Front plate of a pressure gauge's movement. It carries the front bearings of two shafts, and the dial. Datum: pointer axis at (0, 0), pillar shoulders at z 0, z to the front.

- Pinion shaft: 2.46 mm journal at (0, 0), passing through to the pointer
- Sector arbor: 1.96 mm pivot at (22.4, −15.7), 1.7 mm long from its shoulder at z −0.1
- The shafts' spacing of 27.3 mm sets the gear mesh
- Two pillars: 2.96 mm ends at (−6.4, 10.6) and (17, −23.5), headed over in front; the heads are 1.2 mm high
- Dial: 0.8 mm thick, back at z 2.8, held by M1.6x3 screws at (±6, −23.5)
- Two screws with 8 mm heads at (±6, −34.5), further back, are driven from the front past this plate
- Bearing load up to about 5 N, estimated
- Dry, −40 to +60 °C
- 20,000 a year

Two bearings at an exact spacing and a level seat for the dial decide this plate. It is blanked from 1.6 mm brass strip, which serves as the bearing material itself: 5 N / (2 × 1.6 mm²) = 1.6 MPa on the smaller pivot. The bearing holes, 2.5 and 2.0 mm, are reamed in one jig with the 3 mm pillar holes, so the gear spacing does not depend on the blanking die. Each shaft gets 0.04 mm of play.

The pillar heads need 1.2 mm under the dial. I emboss the two dial seats forward by the same 1.2 mm, so the dial rests level on seats and heads without spacers. The seats keep the full 1.6 mm for the M1.6 thread, and the screw tips end inside their hollows, clear of the gears.

The outline runs 6 mm outside the outer hole centres, so its lower edge passes the 8 mm screw heads by 1 mm. An 11 mm sight hole lies at (2, −11).

The model, in CadQuery:

```python
"""Top plate."""

import math

import cadquery as cq


def polar(radius, angle):
    a = math.radians(angle)
    return cq.Vector(radius * math.cos(a), radius * math.sin(a))


MODULE = 0.3
PINION_TEETH = 14
SECTOR_TEETH = 168
TRAIN_ANGLE = -35
ARBOR_AT = polar(MODULE * (PINION_TEETH + SECTOR_TEETH) / 2, TRAIN_ANGLE)
PLATE_T = 1.6
PLATE_MARGIN = 6
SIGHT_D, SIGHT_AT = 11, (2, -11)
BOSS_D, BOSS_H = 3, 1.2
PIVOT_D = 2
JOURNAL_D = 2.5
SPRING_T = 0.1
SPRING_SEAT_D = 4.2
SPRING_PITCH = 1
SPRING_HALF_TURNS = 15
SPRING_LEG = 5
SPRING_RADII = [(SPRING_SEAT_D + SPRING_T + i * SPRING_PITCH) / 2 for i in range(SPRING_HALF_TURNS)]
PILLARS = [
    polar(-SPRING_RADII[-1] - SPRING_RADII[0], TRAIN_ANGLE) + polar(SPRING_LEG, TRAIN_ANGLE + 90),
    cq.Vector(17, -23.5),
]
TENON_HOLE = 3
DIAL_SCREW_X, DIAL_SCREW_Y, DIAL_THREAD = 6, -23.5, 1.6
DIAL_SCREWS = [cq.Vector(x, DIAL_SCREW_Y) for x in (-DIAL_SCREW_X, DIAL_SCREW_X)]


def plate(feet, pinion_hole):
    return (
        cq.Workplane("XY")
        .polyline([PILLARS[0], *feet, PILLARS[1], ARBOR_AT])
        .close()
        .offset2D(PLATE_MARGIN)
        .extrude(PLATE_T)
        .pushPoints([(0, 0)])
        .circle(pinion_hole / 2)
        .cutBlind(PLATE_T)
        .pushPoints([ARBOR_AT])
        .circle(PIVOT_D / 2)
        .cutBlind(PLATE_T)
        .pushPoints(PILLARS)
        .circle(TENON_HOLE / 2)
        .cutBlind(PLATE_T)
        .pushPoints([SIGHT_AT])
        .circle(SIGHT_D / 2)
        .cutBlind(PLATE_T)
    )


# embossed seats for the dial
boss = cq.Solid.makeCone(BOSS_D / 2 + BOSS_H, BOSS_D / 2, BOSS_H)
bosses = cq.Workplane("XY").pushPoints(DIAL_SCREWS).eachpoint(lambda loc: boss.moved(loc))
screw_holes = (
    cq.Workplane("XY")
    .pushPoints(DIAL_SCREWS)
    .circle(DIAL_THREAD / 2)
    .extrude(PLATE_T + BOSS_H)
)

top = (
    plate(DIAL_SCREWS[:1], JOURNAL_D)
    .union(bosses.translate((0, 0, PLATE_T)))
    .cut(bosses)
    .cut(screw_holes)
)

result = top
```
